One side of a robot's elbow turns on a ball bearing, and the cable harness has to pass through the middle of that joint. This part joins the elbow housing to the bearing.

z is measured along the joint's axis from the floor of the housing's recess.
- Recess: 110 mm H7, 2.5 mm deep, with an 86 mm opening in its floor. The remaining ring can be tapped.
- Bearing: 50 × 65 × 7 mm. Its inner ring sits from z = 14.5 to 21.5, and must run true to the recess.
- The fixed arm cheek leaves a round space of 116 mm across, up to z = 13.5. Nothing wider than the inner ring's shoulder may go beyond it.
- The harness is 14 mm thick. A rubber bush, 44 mm across and 10 mm thick when free, grips it and must be held in this part.
- Radial load on the bearing: about 1.2 kN in work and 6 kN in a rare overrun.
- Make 300 a year.

Everything here is round and has to share one axis, so the stub is turned, with pilot and bearing seat cut in one chucking. I choose 7075-T6 because it is hard for an aluminium and keeps a clean seat when the bearing is pressed on.

The flange itself is the pilot, 0.04 mm under the 110 mm recess. Six M4 screws on a 98 mm circle land midway on the ring. The flange is 6 mm thick, so their heads end at z = 10, inside the 13.5 mm allowed.

A 54 mm neck forms the bearing's shoulder. At 6 kN the load acts 12 mm above the flange. The bending stress there is 72,000 / 10,800 ≈ 7 MPa.

The bore is 40 mm. A 43 × 10 mm groove in it squeezes the bush by 1 mm and leaves 3.5 mm of wall under the bearing. The inner mouth flares by 4 mm, so the harness can bend over it.

The part in OpenSCAD (millimetres):

```openscad
// J3 stub.

$fn = 180;
eps = 0.5;

LEAD = 0.5;  // lead-in chamfer of seats and spigots
PLAY = 0.04;  // comes off a spigot that goes into an H7 seat
GRIP = 0.02;
CLEARANCE = 4.5;  // M4

BUSH_T = 10;
BUSH_SHOULDER = 1.5;
BUSH_LIP = 2;
ELBOW_Y = 52;
IDLE_BEARING = [50, 65, 7];
J3_BEARING_Y = 64;

J3_STUB_Y = ELBOW_Y - 2.5;
J3_STUB_D = 110;
J3_STUB_T = 6;
J3_STUB_BORE = 40;
J3_STUB_FLARE = [4, 4];
SCREW_CIRCLE = 98;
SCREW_COUNT = 6;

module bolt_circle(d, count) {
    for (k = [0 : count - 1])
        rotate([0, 0, (180 + 360 * k) / count])
            translate([d / 2, 0, 0])
                children();
}

// A hollow stub shaft: its flange is its pilot, the bearing is pressed against a shoulder, and a groove in the bore holds the harness bush.
module stub(flange, thickness, shoulder, bearing, hole, flare) {
    r = (flange - PLAY) / 2;
    seat = bearing[0] / 2 + GRIP / 2;
    top = shoulder + bearing[2];
    bore = hole / 2;

    rotate_extrude()
        polygon([
            // outside
            [r - LEAD, 0],
            [r, LEAD],
            [r, thickness],
            [seat + 2, thickness],
            [seat + 2, shoulder],
            [seat, shoulder],
            [seat, top - LEAD],
            [seat - LEAD, top],
            // bore, with the groove for the bush
            [bore + 1, top],
            [bore, top - 1],
            [bore, top - BUSH_LIP],
            [bore + BUSH_SHOULDER, top - BUSH_LIP],
            [bore + BUSH_SHOULDER, top - BUSH_LIP - BUSH_T],
            [bore, top - BUSH_LIP - BUSH_T],
            [bore, flare[1]],
            [bore + flare[0], 0]
        ]);
}

difference() {
    stub(J3_STUB_D, J3_STUB_T, J3_BEARING_Y - J3_STUB_Y, IDLE_BEARING, J3_STUB_BORE, J3_STUB_FLARE);

    // screw clearance holes
    bolt_circle(SCREW_CIRCLE, SCREW_COUNT)
        translate([0, 0, -eps])
            cylinder(d = CLEARANCE, h = J3_STUB_T + 2 * eps);
}
```
